A prosthetic socket is closed by a hand lever that tightens a cable loop with about 300 N. The lever and its safety catch need a common mount on the socket's outside, which curves at about 75 mm radius. Along that curve, from the axis of the catch's coil spring (5.5 mm outside): the lever turns on a 3 mm pin 43 mm behind and 8.5 mm above the wall; the catch, 8 mm wide, turns on a 2 mm pin 8.4 mm ahead and 5.9 mm up. Two M6 screws enter 13 and 33 mm behind, into barrel nuts 7.8 mm across that come through the wall into the mount. The lever is 25 mm wide, with 3 mm cheeks that straddle its pivot and come down over the mount when shut. Trousers slide over it, and rain reaches it. 3,000 a year.

Both pivots and the spring seat must keep their places to each other, so one moulding carries them all. It is a 3 mm plate, curved to the socket at 75 mm radius and as wide as the lever, in glass-filled nylon for stiff eyes.

Between the lever's cheeks there are 19 mm. Three eyes, each 3.5 mm wide, stand in that gap. The cheeks load the pin just outside the outer two, which take nearly all the pull: 300 N on 2 × 3.5 × 3 mm is about 14 MPa, still little for this nylon. They support the pin close to the cheeks, so it hardly bends. The catch sits between two eyes of 3 mm with 0.5 mm to spare.

The screw heads need flat ground on a curved plate, so each has a pad 11.5 mm across, 0.5 mm proud and square to its own screw. The spring drops into a round recess that leaves 1.5 mm of floor. Everything draws straight up from the mould. Pin and screw holes are drilled in a jig.

CAD program (OpenSCAD, mm):

```openscad
// Buckle base. The origin is on the wall, on the catch spring's axis; x runs forward and z outward.
// CATCH_PIN is in straight x and z; the other places run along the curve.

$fn = 96;

BARREL_HOLE = 8;
BUCKLE_R = 75;
BASE_T = 3;
BASE_W = 25;
BASE_ENDS = [-52, 14];
BASE_SCREWS = [-33, -13];
BASE_PAD = [11.5, 0.5];
LEVER_PIN = [-43, 8.5];
LEVER_PIN_D = 3;
LEVER_W = 25;
CHEEK_T = 3;
LUG_T = 3.5;
CATCH_PIN = [9, 5.4];
CATCH_PIN_D = 2;
CATCH_W = 8;
CATCH_SPRING_D = 5.5;
CATCH_SPRING_SEATS = [1.5, 12.8];

function degrees(way) = way / BUCKLE_R * 180 / PI;

// A place on a piece that is curved to the socket.
function on_buckle(way, height) = [
    (BUCKLE_R + height) * sin(degrees(way)),
    (BUCKLE_R + height) * cos(degrees(way)) - BUCKLE_R
];

// A hole through the base, square to the socket's wall.
module wall_hole(d) {
    translate([0, 0, -14]) cylinder(d = d, h = 24);
}

module at_base_seats() {
    for (way = BASE_SCREWS)
        translate([0, 0, -BUCKLE_R])
            rotate([0, degrees(way), 0])
                translate([0, 0, BUCKLE_R])
                    children();
}

// The side view of a plate that is curved to the socket.
module band(ends, under, top, steps = 96) {
    step = (ends[1] - ends[0]) / steps;
    polygon(concat(
        [for (i = [0:steps]) on_buckle(ends[0] + i * step, under)],
        [for (i = [steps:-1:0]) on_buckle(ends[0] + i * step, top)]
    ));
}

// A round hole across a buckle.
module across(spot, d, length = 40) {
    translate([spot[0], 0, spot[1]])
        rotate([90, 0, 0])
            cylinder(d = d, h = length, center = true);
}

// A wedge that is width wide at height z, and narrows upward by the draft.
module tapered(width, z, x = [-80, 70]) {
    low = width / 2 + (z + 30) * tan(1);
    high = width / 2 + (z - 25) * tan(1);
    translate([x[0], 0, 0])
        rotate([90, 0, 90])
            linear_extrude(x[1] - x[0])
                polygon([[-low, -30], [low, -30], [high, 25], [-high, 25]]);
}

// Two eyes that stand on the buckle's base, or with no thickness one.
module lugs(pin, radius, root, outside, thickness = 0) {
    difference() {
        intersection() {
            rotate([90, 0, 0])
                linear_extrude(30, center = true)
                    polygon(concat(
                        [for (a = [174:-3:6]) pin + radius * [cos(a), sin(a)]],
                        [for (way = [root[1], (root[0] + root[1]) / 2, root[0]]) on_buckle(way, 1)]
                    ));
            tapered(outside, pin[1]);
        }
        if (thickness > 0)
            mirror([0, 0, 1]) tapered(outside - 2 * thickness, -pin[1]);
    }
}

// The base's outline, rounded at the corners and drafted.
module base_outline() {
    rear = on_buckle(BASE_ENDS[0], BASE_T)[0] - 0.3;
    front = on_buckle(BASE_ENDS[1], BASE_T)[0] + 0.3;
    side = BASE_W / 2 + 0.3;
    r = 3;
    h = 35;
    hull()
        for (x = [rear + r, front - r], y = [-side + r, side - r])
            translate([x, y, -25])
                cylinder(r1 = r, r2 = r - h * tan(1), h = h);
}

module base_blank() {
    difference() {
        union() {
            intersection() {
                rotate([90, 0, 0])
                    linear_extrude(30, center = true)
                        band([BASE_ENDS[0] - 4, BASE_ENDS[1] + 4], 0, BASE_T);
                base_outline();
            }
            for (widths = [[LEVER_W - 2 * CHEEK_T - 0.5, LUG_T], [LUG_T, 0]])
                lugs(on_buckle(LEVER_PIN[0], LEVER_PIN[1]), 3.6,
                     [BASE_ENDS[0] - 1, BASE_SCREWS[0] - 6], widths[0], widths[1]);
            at_base_seats()
                translate([0, 0, BASE_T + BASE_PAD[1] - 1.4])
                    cylinder(r1 = BASE_PAD[0] / 2 + 0.9, r2 = BASE_PAD[0] / 2, h = 1.4);
            lugs(CATCH_PIN, 2.6, [5.4, 12.5], CATCH_W + 6.5, 3);
        }
        translate([0, 0, CATCH_SPRING_SEATS[0]])
            cylinder(r = CATCH_SPRING_D / 2 + 0.2, h = 2);
    }
}

difference() {
    base_blank();
    across(on_buckle(LEVER_PIN[0], LEVER_PIN[1]), LEVER_PIN_D);
    across(CATCH_PIN, CATCH_PIN_D);
    at_base_seats() wall_hole(BARREL_HOLE);
}
```
